- Carries one pole's current from a generator's main breaker to the load cable: 306 A at 415 V.
- Datum: the cabinet's midline, at the height of the breaker's terminal bolts. All contact faces lie in one plane.
- Breaker terminal: M10, 24 mm from the midline, in a recess 33 mm wide that ends 18 mm above the bolt. The breaker's body ends 16.5 mm below it.
- Current transformer: centred 40 mm out and 103 mm down, 36 mm thick, with a window of 31 x 11 mm. It must slip on from below.
- Insulating post: M8, 40 mm out and 146 mm down.
- Cable lug: M10, 40 mm out and 213 mm down.
- A second pole is the mirror image across the midline.
- Dry, warm cabinet. 600 a year.

The transformer's window limits the section, and 30 x 5 mm passes through it. That gives 306 / 150 = 2.0 A/mm², and 3.2 A/mm² beside an 11 mm hole. In ETP copper the bar loses about 3 W.

The terminal and the cable lie 16 mm apart sideways, so the bar has a slanted step. The step lies between the transformer's upper face and the breaker's body, so the bar is straight in both. The slanted edges are offset by 4 mm to keep the full 30 mm width across the step.

Both ends have their first hole 15 mm from the edge. The cable end has a second 11 mm hole 30 mm further up, and a 9 mm hole takes the post.

Because the step lies in the plane of the bar, it is cut by laser and needs no bend. Turned over, the same piece serves the mirrored pole. It is tumbled to take off the burr, then tinned so that the joints do not tarnish.

The part in build123d (millimetres):

```python
"""Inner output bar. The origin lies on the cabinet's midline, level with the bar's lower end, 228 below the breaker's terminal bolts; y points up."""

import math
from build123d import *

CLEARANCE = {3: 3.4, 4: 4.5, 5: 5.5, 6: 6.6, 8: 9, 10: 11, 12: 13.5, 16: 17.5}  # ISO 273, medium
POLE_PITCH = 48  # of the breaker's poles
BAR_W, BAR_T, BAR_HOLES, OUTPUT_PITCH = 30, 5, (15, 45), 80  # holes from the bar's end, DIN 43673
BREAKER_Z = 470
BREAKER_TERMINAL = 112
BAR_END_Z = 130
BAR_POST_Z = 212
TRANSFORMER_Z = 255
X, Y, Z = Vector(1, 0, 0), Vector(0, 1, 0), Vector(0, 0, 1)
AXES = {"X": (Plane.YZ, X), "Y": (Plane.XZ, Y), "Z": (Plane.XY, Z)}


def rounded_line(points, radii, closed):
    """A wire through the points, with each corner rounded by its radius."""
    corners = []
    for k, (p, r) in enumerate(zip(points, radii)):
        if not r:
            corners.append((p,))
            continue
        a, b = (points[k - 1] - p).normalized(), (points[(k + 1) % len(points)] - p).normalized()
        half = math.acos(a.dot(b)) / 2
        run = r / math.tan(half)
        corners.append((p + a * run, p + (a + b).normalized() * (r / math.sin(half) - r), p + b * run))
    edges = []
    for k, corner in enumerate(corners):
        if (k or closed) and (corners[k - 1][-1] - corner[0]).length > 1e-6:
            edges.append(Edge.make_line(corners[k - 1][-1], corner[0]))
        if len(corner) == 3:
            edges.append(Edge.make_three_point_arc(*corner))
    return Wire(edges)


def outline(*corners):
    """A closed sketch through corners (u, v) or (u, v, radius)."""
    if sum(a[0] * b[1] - a[1] * b[0] for a, b in zip(corners, corners[1:] + corners[:1])) < 0:
        corners = corners[::-1]
    return Face(rounded_line([Vector(*c[:2]) for c in corners], [c[2] if len(c) > 2 else 0 for c in corners], True))


def disc(d, u=0, v=0):
    return Face(Wire.make_circle(d / 2, Plane((u, v, 0))))


def pad(axis, start, end, *sketches, mode=Mode.ADD):
    """Extrudes sketches along an axis, from start to end."""
    plane, way = AXES[axis]
    seat = Location(way * min(start, end)) * plane.location
    extrude([seat * s for s in sketches], amount=abs(end - start), dir=way, mode=mode)


def pocket(axis, start, end, *sketches):
    pad(axis, start, end, *sketches, mode=Mode.SUBTRACT)


pole = 0.5

low, high, half = OUTPUT_PITCH * pole, POLE_PITCH * pole, BAR_W / 2
hole = BREAKER_Z - BREAKER_TERMINAL - BAR_END_Z
start, end, skew = TRANSFORMER_Z + 22 - BAR_END_Z, hole - 19, 8 * pole
with BuildPart() as part:
    pad("Z", -BAR_T / 2, BAR_T / 2, outline((low - half, 0), (low + half, 0), (low + half, start + skew, 8), (high + half, end, 3), (high + half, hole + half),
                                            (high - half, hole + half), (high - half, end - skew, 8), (low - half, start, 3)))
    pocket("Z", -BAR_T, BAR_T, disc(CLEARANCE[10], high, hole), *[disc(CLEARANCE[10], low, v) for v in BAR_HOLES])
    pocket("Z", -BAR_T, BAR_T, disc(CLEARANCE[8], low, BAR_POST_Z - BAR_END_Z))

result = part.part
```
